Design the front half of a small drone's tilting camera housing. The user turns it by hand through 90 degrees, and friction holds it.

Measure from the tilt axis: x along it, y to the rear, lens looking toward -y. The nose cheeks stand 19.7 mm apart and are 0.7 mm thick, with 3.2 mm eyes on the axis. On each side a rubber ring, 3 mm inside and 1 mm thick, is squeezed to 0.75 mm between housing and cheek.

The camera has an 8 x 8 x 2.4 mm base behind a lens barrel 7 mm wide and 3 mm long. In front of it go a window, 6.8 x 0.5 mm, and a trim ring, 12.2 x 1.05 mm.

The rear cover meets this part at y 7.9, on an outline 18.4 x 19.4 mm with 2.2 mm corners. Its four hooks, 2.6 mm wide at z ±4.3, catch in the side walls at y 2.5. A flat cable leaves at the bottom rear through an opening 7 mm wide.

A finger may push the lens end with 5 N. With the lens level, the rear cover rests on a stop about 8 mm behind the axis, which keeps the lens from tilting up further. Yearly need: 200,000.

The eyes and rubber rings fix the pivot: 3 mm trunnions moulded on the flanks, reaching x ±11.8 so that they pass right through the cheeks. A 5 N push up at the lens end, against the level stop, loads the pivot with about 13 N. Even the whole of that on one trunnion, 1.1 mm out from the flank, bends it with only about 5 MPa.

I choose ABS with 1.05 mm walls, stiff enough to keep the rings squeezed. The mould opens along the lens. Two side slides form the trunnions and the four hook windows, which are 2.9 mm wide.

A 14.4 mm barrel carries the optics in a stack from the front. First comes a 12.3 mm recess for the trim ring, then a 7.06 mm bore for the window and lens. Behind it a sleeve centres the lens barrel, and two ribs beside the camera's base keep the picture upright. As they are only 3 mm high, they stand just 0.03 mm clear of the base on each side, which lets it turn about 1 degree. With 0.13 mm it could turn about 4.5 degrees.

Two curved hoods stand 0.6 mm ahead of the barrel's rim, above and below the recess. Half of a low ridge on top, completed by the cover, gives the finger a grip.

The model, in CadQuery:

```python
"""Camera shell."""

import math
import cadquery as cq

ABS_WALL = 1.05
DRAFT = 1
HEAD_W = 18.4
HEAD_H = 19.4
HEAD_FRONT = -9.8
HEAD_SEAM = 7.9
HEAD_BROW_R, HEAD_CHIN_R, HEAD_EDGE_R = 6.5, 4.5, 2.2
BARREL_D, BARREL_FRONT, BARREL_FLARE = 14.4, -12.2, 1.3
HOOD_H, HOOD_ANGLE = 0.6, 84
BEZEL_D = 12.2  # leaves the barrel's rim a full wall
WINDOW_T = 0.5
BEAD_L, BEAD_D, BEAD_H = 14, 1.6, 0.6  # the finger ridge on its top
TRUNNION_D = 3
TRUNNION_END_X = 11.8
HOOK_Z = 4.3
HOOK_W = 2.6
HOOK_L = 7
HOOK_CATCH = 1.6
FLEX_SLOT_W = 7
CAMERA_W = 8
LENS_D = 7
LENS_H = 3


def lean(height, angle=DRAFT):
    return height * math.tan(math.radians(angle))


def block(xs, ys, zs):
    return cq.Workplane("XY", origin=(xs[0], ys[0], zs[0])).box(xs[1] - xs[0], ys[1] - ys[0], zs[1] - zs[0], centered=False)


def turned(points, arc=360):
    """A polygon of (radius, z), turned about z."""
    return cq.Workplane("XZ").polyline(points).close().revolve(arc, (0, 0, 0), (0, 1, 0))


def sector(points, arc):
    return turned(points, arc).rotate((0, 0, 0), (0, 0, 1), -arc / 2)


def post(d, z_root, z_tip, draft=DRAFT):
    """A round boss, peg or cored hole that narrows from its root to its tip."""
    tip = d / 2 - lean(abs(z_tip - z_root), draft)
    return turned([(0, z_root), (d / 2, z_root), (tip, z_tip), (0, z_tip)])


def both_sides(shape):
    return shape.mirror("YZ", union=True)


def rib(length, width, z_root, z_tip, draft=0.6):
    """A drafted rib about the z axis; length and width hold at its root."""
    less = 2 * lean(abs(z_tip - z_root), draft)
    return (
        cq.Workplane("XY")
        .workplane(offset=z_root)
        .rect(length, width)
        .workplane(offset=z_tip - z_root)
        .rect(length - less, width - less)
        .loft(ruled=True)
    )


def lens_sleeve(z_root, z_top, wall):
    """Locates a camera by its lens."""
    bore = LENS_D / 2 + 0.03
    return post(LENS_D + 2 * wall + 0.2, z_root, z_top).cut(
        turned([(0, z_root), (bore, z_root), (bore, z_top - 0.3), (LENS_D / 2 + 0.3, z_top), (0, z_top)])
    )


def along_lens(shape):
    """Stands a shape that is drawn about z on the lens's axis: z becomes y."""
    return shape.rotate((0, 0, 0), (1, 0, 0), -90)


def head_body(inset):
    body = (
        along_lens(rib(HEAD_W - 2 * inset, HEAD_H - 2 * inset, HEAD_SEAM, HEAD_FRONT + inset))
        .faces("<Y").edges("<Z").fillet(HEAD_CHIN_R - inset)
        .faces("<Y").edges(">Z").fillet(HEAD_BROW_R - inset)
        .faces("<X or >X").edges("not >Y").fillet(HEAD_EDGE_R - inset)
    )
    barrel_tip = BARREL_FRONT + (2 * inset + 0.1 if inset else 0)
    body = body.union(along_lens(post(BARREL_D + 0.3 - 2 * inset, -3, barrel_tip)))
    if not inset:
        body = (
            body.faces("%CONE").edges()
            .filter(lambda e: e.BoundingBox().ymin > BARREL_FRONT + 0.1)
            .fillet(BARREL_FLARE)
        )
    return body


def head_bead(way):
    """The front (1) or the rear (-1) half of the ridge; the seam runs along its crest."""
    r = BEAD_D / 2
    return (
        cq.Workplane("XZ", origin=(0, HEAD_SEAM, HEAD_H / 2 + BEAD_H - r))
        .moveTo(-BEAD_L / 2, 0)
        .radiusArc((-BEAD_L / 2 + r, r), r)
        .lineTo(BEAD_L / 2 - r, r)
        .radiusArc((BEAD_L / 2, 0), r)
        .close()
        .revolve(90 * way, (0, 0, 0), (1, 0, 0))
    )


def hook_windows():
    tip = HEAD_SEAM - HOOK_L
    upper, lower = [
        block((HEAD_W / 2 - ABS_WALL - 0.3, HEAD_W), (tip - 0.2, tip + HOOK_CATCH + 0.05), (z - HOOK_W / 2 - 0.15, z + HOOK_W / 2 + 0.15))
        for z in (HOOK_Z, -HOOK_Z)
    ]
    return upper.union(lower)


BEZEL_BACK = BARREL_FRONT + ABS_WALL + 0.1
LENS_FRONT = BEZEL_BACK + WINDOW_T + 0.05


def make_camera_shell():
    shell = head_body(0).cut(head_body(ABS_WALL))
    hood = sector([(BEZEL_D / 2 + 0.05, BARREL_FRONT), (BARREL_D / 2 - 0.01, BARREL_FRONT), (BARREL_D / 2 - 0.15, BARREL_FRONT - HOOD_H),
                   (BEZEL_D / 2 + 0.1, BARREL_FRONT - HOOD_H)], HOOD_ANGLE)
    for a in (90, -90):
        shell = shell.union(along_lens(hood.rotate((0, 0, 0), (0, 0, 1), a)))
    root, seat = BEZEL_BACK + ABS_WALL - 0.1, LENS_FRONT + LENS_H
    shell = shell.union(along_lens(lens_sleeve(root, seat, ABS_WALL)))
    camera_rib = along_lens(rib(ABS_WALL + 0.1, 3, root, seat + 1.5)).translate((CAMERA_W / 2 + 0.05 + ABS_WALL / 2, 0, 0))
    shell = shell.union(both_sides(camera_rib))  # keep the camera upright, 0.03 clear of its base
    shell = shell.cut(along_lens(turned([(0, BARREL_FRONT), (BEZEL_D / 2 + 0.05, BARREL_FRONT), (BEZEL_D / 2 + 0.05, BEZEL_BACK), (LENS_D / 2 + 0.03, BEZEL_BACK),
                                         (LENS_D / 2 + 0.03, BEZEL_BACK + ABS_WALL), (0, BEZEL_BACK + ABS_WALL)])))
    trunnion = turned([(0, HEAD_W / 2 - 0.5), (TRUNNION_D / 2, HEAD_W / 2 - 0.5), (TRUNNION_D / 2, TRUNNION_END_X - 0.4), (TRUNNION_D / 2 - 0.4, TRUNNION_END_X),
                       (0, TRUNNION_END_X)])
    return (
        shell.union(both_sides(trunnion.rotate((0, 0, 0), (0, 1, 0), 90)))
        .cut(both_sides(hook_windows()))
        .cut(block((-FLEX_SLOT_W / 2, FLEX_SLOT_W / 2), (HEAD_SEAM - 3, HEAD_SEAM), (-HEAD_H, -HEAD_H / 2 + 1.5)))
        .union(head_bead(1))
    )


result = make_camera_shell()
```
